- Joins a small hydraulic cylinder's eye to a fork; one at each end of the cylinder that swings a saw bar.
- Fork: two plates with 16 mm bores, 21 apart, 46.4 over their outer faces. Plate thickness is 9.5 to 15.9.
- Eye: 20 wide, with its own self-lubricating bush.
- A locking plate, 4.8 thick, lies on one outer face and is joined to the pin's end there.
- Nothing may stand out beyond the other face.
- Pull: 2.9 kN at most, with up to 90 degrees of swing.
- Surroundings: wood chips, chain oil and water.
- Needed: 300 a year.

With 2.9 kN in double shear the pin is lightly loaded: 2,900 / (2 × 199 mm²) = 7 MPa. Bent between the middles of its two plates, at most 34 mm apart, it sees about 60 MPa. Wear matters more than strength, so it is turned from 42CrMo4, induction hardened below the locking plate only, and ground.

The diameter is 15.9 mm, 0.1 mm under the bores, so it slides in by hand. It is 46 mm long below the locking plate and ends 0.4 mm inside the far face. A short taper at the tip helps it through eye and fork.

At the other end it stands 5 mm above the locking plate, which leaves room for a weld all round. This end stays soft and is preheated, since hardened 42CrMo4 would crack beside the weld. Pin and plate are zinc plated together after welding. The eye brings its own lubrication, so the pin needs no grease bore and stays solid.

The model, in build123d:

```python
"""Feed pin."""

import math
from collections import namedtuple
from build123d import *

T5 = 4.76
T8 = 7.94
PIN_PLAY = 0.1  # off the pin
LEAD_IN = 1
END_FLOAT = 0.5  # between a thrust face and its neighbour
GREASE_NIPPLE_D = 8  # thread, major diameter
GREASE_NIPPLE_DEEP = 5.5  # length of the thread
GREASE_NIPPLE_PITCH = 1
MAIN_PIN, EYE_PIN, FEED_PIN = 50, 30, 16
Flag = namedtuple("Flag", "head reach tail thick screw")
FLAG = {MAIN_PIN: Flag(34, 58, 18, T8, 12), EYE_PIN: Flag(24, 48, 15, T8, 10), FEED_PIN: Flag(13.5, 32, 12, T5, 8)}
PIN_PROUD = 5  # for the weld round a pin's end
GREASE_WAY = 4
EYE_BOSS_L = 24
EYE_W = 40
EYE_GAP = EYE_W + 2 * END_FLOAT
FORK_W = EYE_GAP + 2 * EYE_BOSS_L
SEAL_ANGLE = 30
LOW = (Align.CENTER, Align.CENTER, Align.MIN)


def tan(angle):
    return math.tan(math.radians(angle))


def half_section(*points):
    """Half of a turned piece's section, from (diameter, z)."""
    return Plane.XZ * Face(Wire.make_polygon([(d / 2, z) for d, z in points]))


Pin = namedtuple("Pin", "d length greased lead edge play", defaults=(0, LEAD_IN, LEAD_IN, PIN_PLAY))
PINS = {
    "Main pin": Pin(MAIN_PIN, 358, lead=2.5, edge=0.3, play=0.25),
    "Tilt pin": Pin(MAIN_PIN, 400, 46, lead=2.5, edge=0.3, play=0.15),
    "Arm pin": Pin(EYE_PIN, 143),
    "Eye pin": Pin(EYE_PIN, FORK_W, 44),
    "Link pin": Pin(EYE_PIN, 120),
    "Feed pin": Pin(FEED_PIN, 46),
}
GREASE_BORE, NIPPLE_TAP = GREASE_NIPPLE_D - GREASE_NIPPLE_PITCH, GREASE_NIPPLE_DEEP + 2


def pin_outline(pin):
    """(diameter, z), with z = 0 under the flag."""
    d, top, taper = pin.d - pin.play, FLAG[pin.d].thick + PIN_PROUD, max(3, pin.lead / tan(SEAL_ANGLE))
    return [(d - 2 * pin.lead, -pin.length), (d, taper - pin.length), (d, top - pin.edge), (d - 2 * pin.edge, top)]


pin = PINS["Feed pin"]

d, top = pin.d - pin.play, FLAG[pin.d].thick + PIN_PROUD
with BuildPart() as part:
    revolve(half_section((0, -pin.length), *pin_outline(pin), (0, top)), Axis.Z)
    if pin.greased:
        with Locations((0, 0, top)):
            Hole(GREASE_NIPPLE_D / 2, NIPPLE_TAP)
            Hole(GREASE_BORE / 2, top + pin.greased + GREASE_WAY)
        with Locations((0, 0, -pin.greased)):
            Cylinder(GREASE_WAY / 2, d, rotation=(0, 90, 0), align=LOW, mode=Mode.SUBTRACT)

result = part.part
```
